- Holds a guide roller just past the end of a trolley beam, so that the roller runs on the rail's web.
- Datum: the inner of two M8 bolts in the beam's level flange, on the flange face that the bracket lies against. The second bolt is 49 mm toward the beam's end, which is at 62 mm.
- Roller axis: square to that face, 105 mm along and 42 mm outboard; M12 pin.
- The pin's seat is 38 mm off the face. The roller, 80 mm in diameter, fills the space from 15 mm above the seat back to the plane of the face.
- A 5 mm gusset, welded to the back of the seat and bolted flat against the inside of the beam's web, supports the seat from behind, 25 to 30 mm outboard.
- Side load on the roller: 400 N, 26 mm above the seat.
- 300 a year, indoors.

Flange face and roller seat are parallel planes 38 mm apart, so a joggled strap joins them: 5 mm S235, laser-cut, with two opposite bends. The step stands 7 mm beyond the beam's end.

The strap is 30 mm wide. Its outboard edge passes the roller's rim by 1.1 mm, so it can't grow on that side. Past the step the blank widens sideways to carry the pin's 13 mm hole outboard, and its outboard corners are rounded.

The roller's push bends the seat between pin and gusset: 400 × 26 = 10,400 N mm. Through the hole 32 mm of width remains, with a section modulus of 32 × 5² / 6 = 133 mm³, so the stress is about 78 MPa. S235 takes that without a thicker sheet. The two 9 mm bolt holes only take up the tolerance between bracket and beam. They don't let the roller be set to the rail, since the gusset lies against the beam's web and fixes the bracket sideways.

The part in build123d (millimetres):

```python
"""Roller bracket. Strap from under the beam's top flange down to the seat of the guide roller.

The origin is the middle of the trolley, level with the beam's underside; the brief's datum lies at (498, 292, 100).
x points to the beam's end, y outboard, and z from the seat toward the flange.
"""

import math
from build123d import *

frame_t, frame_r = 5, 5
beam_length = 1120
beam_height = 105
cross_height = beam_height - frame_t
roller_x, roller_y, roller_seat = 603, 334, 62
bracket_bolt_x = (498, 547)
bracket_bolt_y = 292
Z = Vector(0, 0, 1)


def outline(*corners):
    """A face through corners (x, y). A third number rounds that corner, or chamfers it if negative."""
    spots, turns = [Vector(c[0], c[1]) for c in corners], []
    for k, corner in enumerate(corners):
        p, size = spots[k], corner[2] if len(corner) > 2 else 0
        a, b = (spots[k - 1] - p).normalized(), (spots[(k + 1) % len(spots)] - p).normalized()
        half_angle = math.radians(a.get_angle(b)) / 2
        back = size / math.tan(half_angle) if size > 0 else -size
        crown = p + (a + b).normalized() * (size / math.sin(half_angle) - size) if size > 0 else None
        turns.append((p + a * back, crown, p + b * back))
    edges = []
    for (start, crown, end), after in zip(turns, turns[1:] + turns[:1]):
        if crown:
            edges.append(Edge.make_three_point_arc(start, crown, end))
        elif (end - start).length > 1e-6:
            edges.append(Edge.make_line(start, end))
        if (after[0] - end).length > 1e-6:
            edges.append(Edge.make_line(end, after[0]))
    face = Face(Wire(edges))
    return face if face.normal_at().Z > 0 else -face


def folded(path, t, r):
    """Section of a bent sheet: one face follows path, the metal lies to its left, bends have the inner radius r."""
    spots = [Vector(*p) for p in path]
    lefts = [Z.cross((b - a).normalized()) for a, b in zip(spots, spots[1:])]
    near, far = [], []
    for p, a, b in zip(spots, lefts[:1] + lefts, lefts + lefts[-1:]):
        turn, q = a.cross(b).Z, p + (a + b) * (t / (1 + a.dot(b)))
        radii = (0, 0) if abs(turn) < 1e-6 else (r + t, r) if turn > 0 else (r, r + t)
        near.append((p.X, p.Y, radii[0]))
        far.append((q.X, q.Y, radii[1]))
    return outline(*near, *far[::-1])


def pierce(plane, spots, d, reach=20):
    """Round holes through the wall that lies on plane."""
    with Locations(plane), Locations(*spots):
        Hole(d / 2, reach)


side = 1

step, y0, y1, end, low = beam_length / 2 + 12, bracket_bolt_y - 15, bracket_bolt_y + 15, roller_x + 22, roller_seat - frame_t
with BuildPart() as bracket:
    path = [(step + 12, roller_seat), (step, roller_seat), (step, cross_height), (bracket_bolt_x[0] - 15, cross_height)]
    extrude(Plane.XZ.offset(-y1) * folded(path, frame_t, frame_r), y1 - y0)
    extrude(Plane.XY.offset(low) * outline((step + 8, y0), (end - 18, y0), (end, y1, 5), (end, roller_y + 19, 8), (step + 8, roller_y + 19, 5)), frame_t)
    pierce(Plane.XY.offset(cross_height), [(x, bracket_bolt_y) for x in bracket_bolt_x], 9)
    pierce(Plane.XY.offset(roller_seat), [(roller_x, roller_y)], 13)
    if side < 0:
        mirror(about=Plane.XZ, mode=Mode.REPLACE)

result = bracket.part
```
